When an air cylinder's stroke is shortened, a sleeve on the rod's tail stops against the rear cover. This part softens that contact. Zero is its landing face.

- Cover: a flat metal ring, 13.9 to 20.3 mm in diameter.
- Sleeve: a 25 mm end face at 5 mm. Its recess opens at 17.4 mm diameter for 1.5 mm, with a 0.3 mm chamfer at the mouth, then widens to 18 mm and ends 4.5 mm deep. The bumper must push in by hand press and stay without glue.
- Rod: 11.97 mm in diameter, running through the middle. The part must not grip it while the sleeve is turned.
- Duty: 858 N of steady thrust and weight, blows of about 2.3 kN, 17 kg arriving at 200 mm/s.
- -20 to 70 °C, with traces of grease.

3,000 a year.

A tough, springy plastic that can be moulded with its own fastening suits this job, so the part is injection moulded in TPU. A 5 mm flange, 25.4 mm across, takes the landing. On the cover's 173 mm² ring, 858 N is 5 MPa; the blows remain to be tested.

The spigot is 18.3 mm in diameter and 4 mm long. It squeezes past the 17.4 mm lip, which then bites into it. It stops 0.5 mm short of the recess floor, so thrust goes through the flange. A chamfer starts it into the sleeve.

The hole is 12.4 mm at its narrowest, clear of the rod. Inside the spigot it opens to 13.5 mm, because the press fit squeezes the plastic inward there.

The mould parts at the back of the flange, and the flange and holes have 1 degree of draft.

The part in build123d (millimetres):

```python
"""Stop bumper. z = 0 is the face that lands on the rear cover; the mould parts at the back of the flange."""

from math import radians, tan
from build123d import *

EDGE = 0.3  # broken edges and small lead-ins
LEAD_IN = 0.4
STOP_D, STOP_T = 25.4, 5
STOP_HOLE_D, STOP_DRAFT = 12.4, 1
STOP_SEAT_D = 18
STOP_SPIGOT_L = 4
STOP_GRIP = 0.3
STOP_RELIEF_D = 13.5  # keeps the squeezed spigot off the rod
STANDING = (Align.CENTER, Align.CENTER, Align.MIN)
CUT = Mode.SUBTRACT


def disc(d, z, length, mode=Mode.ADD):
    """A round step or bore on the axis, from z upward."""
    with Locations((0, 0, z)):
        Cylinder(d / 2, length, align=STANDING, mode=mode)


def taper(d_low, d_high, z, length, mode=Mode.ADD):
    """A cone on the axis, from z upward."""
    with Locations((0, 0, z)):
        Cone(d_low / 2, d_high / 2, length, align=STANDING, mode=mode)


def rims(piece, *wanted):
    """The circular edges of the given (diameter, z)."""
    circles = piece.edges().filter_by(GeomType.CIRCLE)
    return [e for e in circles for d, z in wanted if abs(2 * e.radius - d) + (e.arc_center - Vector(0, 0, z)).length < 1e-4]


draft = 2 * tan(radians(STOP_DRAFT))
length = STOP_T + STOP_SPIGOT_L
face_d, mouth_d = STOP_D - draft * STOP_T, STOP_HOLE_D + draft * STOP_T
with BuildPart() as bumper:
    taper(face_d, STOP_D, 0, STOP_T)
    disc(STOP_SEAT_D + STOP_GRIP, STOP_T, STOP_SPIGOT_L)
    taper(mouth_d, STOP_HOLE_D, 0, STOP_T, CUT)
    taper(STOP_RELIEF_D, STOP_RELIEF_D + draft * STOP_SPIGOT_L, STOP_T, STOP_SPIGOT_L, CUT)
    chamfer(rims(bumper, (STOP_SEAT_D + STOP_GRIP, length)), LEAD_IN)
    fillet(rims(bumper, (face_d, 0), (mouth_d, 0)), EDGE)

result = bumper.part
```
